- Covers a service opening in the floor of a farm carrier. Through it a mechanic reaches a brake and an encoder from below.
- The opening is 180 x 320 mm with 25 mm corners, in a 4.76 mm steel floor. Datum: its centre.
- The floor has eight M6 threads: at the corners of a 210 x 350 rectangle and at the middles of its sides.
- Room: a second opening like it has its centre 290 mm away across the short side, with its own cover.
- Hatch and screw heads together may hang at most 10 mm below the floor, as they cost ground clearance.
- Behind it is a ventilated bay without oil. It must keep out mud, and stones scrape along it.
- It comes off by hand, lying under the machine. 200 a year.

With no oil to hold back, a flat plate screwed against the floor is enough; it needs neither gasket nor folded rim. It is laser-cut from S355, which stands up to scraping stones better than soft sheet, and powder-coated.

At 3.04 mm thick, with 4 mm screw heads, it hangs 7 mm below the floor, inside the 10 allowed. The outline is 234 x 374 mm. That laps the opening by 27 mm all round and leaves 12 mm from each screw's centre to the edge. Two hatches at 290 mm centres still stand 56 mm apart.

The eight holes are 6.6 mm, so the plate finds its threads easily when it is held up with one hand. The mid-side screws halve the free length of each edge, which would otherwise gape and let mud in. The corners have a 12 mm radius and both faces' edges are broken by 0.3 mm for the mechanic's hands.

The part in build123d (millimetres):

```python
"""Belly hatch, drawn upside down about the opening's centre: z = 0 lies against the floor, and z points to the ground. Above it in the machine lie a brake with its lever, switch and encoder; an arm reaches on to the inverter and the axles' nuts."""

from build123d import *

STRONG = 3.04
EDGE_BREAK = 0.3  # the outline's edges are brushed to this on both faces after laser cutting
CLEAR = {3: 3.4, 4: 4.5, 5: 5.5, 6: 6.6, 8: 9, 10: 11, 12: 13.5}  # ISO 273 medium
HATCH = (180, 320)
HATCH_LAP = 15
HATCH_EDGE = 12
DOWN = (Align.CENTER, Align.CENTER, Align.MAX)


def sunk(places, depth):
    """The same places, so much deeper in the work."""
    return [p * Pos(0, 0, -depth) for p in places]


def drill(places, d, depth, above=0.5):
    with Locations(*sunk(places, -above)):
        Cylinder(d / 2, depth + above, align=DOWN, mode=Mode.SUBTRACT)


def cut_edges(plate, square=()):
    """The edges of both faces of a flat plate, but for those that stay square: the roots of bends and welds, each a line through two points."""
    edges = [edge for face in plate.faces().sort_by(SortBy.AREA)[-2:] for edge in face.edges()]
    lines = [(Vector(a), (Vector(b) - Vector(a)).normalized()) for a, b in square]
    return [edge for edge in edges if not any(all((Vector(v) - point).cross(way).length < 1e-4 for v in edge.vertices()) for point, way in lines)]


def break_edges(plate, edge, seams=()):
    """Breaks the edges that the flat plate has so far; with an edge of 0 it stays as the laser leaves it."""
    if edge:
        chamfer(cut_edges(plate, seams), edge)


HATCH_HOLES = [Pos(i * (HATCH[0] / 2 + HATCH_LAP), j * (HATCH[1] / 2 + HATCH_LAP), STRONG) for i in (-1, 0, 1) for j in (-1, 0, 1) if i or j]
edge = EDGE_BREAK

with BuildPart() as hatch:
    with BuildSketch():
        RectangleRounded(*(size + 2 * (HATCH_LAP + HATCH_EDGE) for size in HATCH), HATCH_EDGE)
    extrude(amount=STRONG)
    break_edges(hatch, edge)
    drill(HATCH_HOLES, CLEAR[6], STRONG)

result = hatch.part
```
